The face of a wooden robot's box head, 200 mm wide and 154 high, must come off for repair and bear a hand's 50 N between the eyes; 60 are needed a year, for indoor use. From the lower edge and the centreline, two 32 mm square displays stand in it at 37.5 each side and 69 up, a 23 mm round sensor at 34 up, and eight lamps at 14.4 mm pitch shine out at the lower edge. The 3 mm sides have five fingers each, at most 15.3 mm wide at 30.8 pitch from 7.7 up, and the top has six at the same pitch about the centreline; tapped M3 brackets wait at 83 each side, 11 and 135 up, and M3 standoffs of the electronics' carrier at 54.5 and 108, and at 44 and 12.

Because the face comes off, its finger joints only locate it. Notches 15.4 mm wide take the fingers unglued, and eight countersunk M3 screws hold brackets and carrier, with their heads flush.

It is laser-cut from 3 mm birch plywood, its eight screw holes are then countersunk at 90° to 6.8 mm, and it is varnished all over. Pressed in the middle and held at the sides, it bends with 50 x 194 / 4 = 2425 N mm. The section through the sensor's hole is 131 mm high, which gives 2425 / (131 x 3² / 6) = 12 MPa if the whole height shares the load. The face grain should run across.

The eye windows are 32.4 mm square and the sensor's hole 23.4 mm, so each part has a narrow gap of 0.2 mm all round. For the lamps, eight half-round notches, 4 mm wide, are cut in the lower edge; they let light out without weakening the middle.

CAD program (FreeCAD, mm):

```python
"""Face panel."""

import FreeCAD as App
import Part
from FreeCAD import Vector

PLY3 = 3
M3_HOLE = 3.4
M3_SINK = 6.8
BRACKET_HOLE = 14
HEAD_W = 200
FINGER = 15.4
FACE_H, HEAD_WALL_X = 10 * FINGER, HEAD_W / 2 - PLY3
FINGERS_X = [(k - 2.5) * 2 * FINGER for k in range(6)]
FINGERS_Z = [(2 * k + 0.5) * FINGER for k in range(5)]
EYE, EYE_X, EYE_Z, NOSE_D, NOSE_Z = 32, 37.5, 69, 23, 34
FACE_BRACKETS_Z = (11, 135)
CARRIER_SCREWS = [(s * x, z) for x, z in ((54.5, 108), (44, 12)) for s in (1, -1)]
LAMP_PITCH, LAMP_NOTCH = 14.4, 4
LAMPS_X = [(k - 3.5) * LAMP_PITCH for k in range(8)]
SIDES = (1, -1)


def block(x, y, width, height):
    """A block as thick as the panel, centred on (x, y)."""
    return Part.makeBox(width, height, PLY3, Vector(x - width / 2, y - height / 2, 0))


def head_wall():
    """The panel's outline, with notches for the fingers of the sides and the top."""
    wall = block(0, FACE_H / 2, HEAD_W, FACE_H)
    notches = [block(x, FACE_H, FINGER, 2 * PLY3) for x in FINGERS_X]
    notches += [block(s * HEAD_W / 2, z, 2 * PLY3, FINGER) for s in SIDES for z in FINGERS_Z]
    return wall.cut(notches)


def counter_sink_hole(x, y):
    """A through hole for an M3 screw, with a 90 degree countersink at the top."""
    sink_depth = (M3_SINK - M3_HOLE) / 2
    hole = Part.makeCylinder(M3_HOLE / 2, PLY3, Vector(x, y, 0))
    sink = Part.makeCone(M3_HOLE / 2, M3_SINK / 2, sink_depth, Vector(x, y, PLY3 - sink_depth))
    return hole.fuse(sink)


openings = [block(s * EYE_X, EYE_Z, EYE + 0.4, EYE + 0.4) for s in SIDES]
openings.append(Part.makeCylinder((NOSE_D + 0.4) / 2, PLY3, Vector(0, NOSE_Z, 0)))
openings += [Part.makeCylinder(LAMP_NOTCH / 2, PLY3, Vector(x, 0, 0)) for x in LAMPS_X]

screws = [(s * (HEAD_WALL_X - BRACKET_HOLE), z) for s in SIDES for z in FACE_BRACKETS_Z]
screws += CARRIER_SCREWS
openings += [counter_sink_hole(x, z) for x, z in screws]

face = head_wall().cut(openings)

result = face
Part.show(result)
```
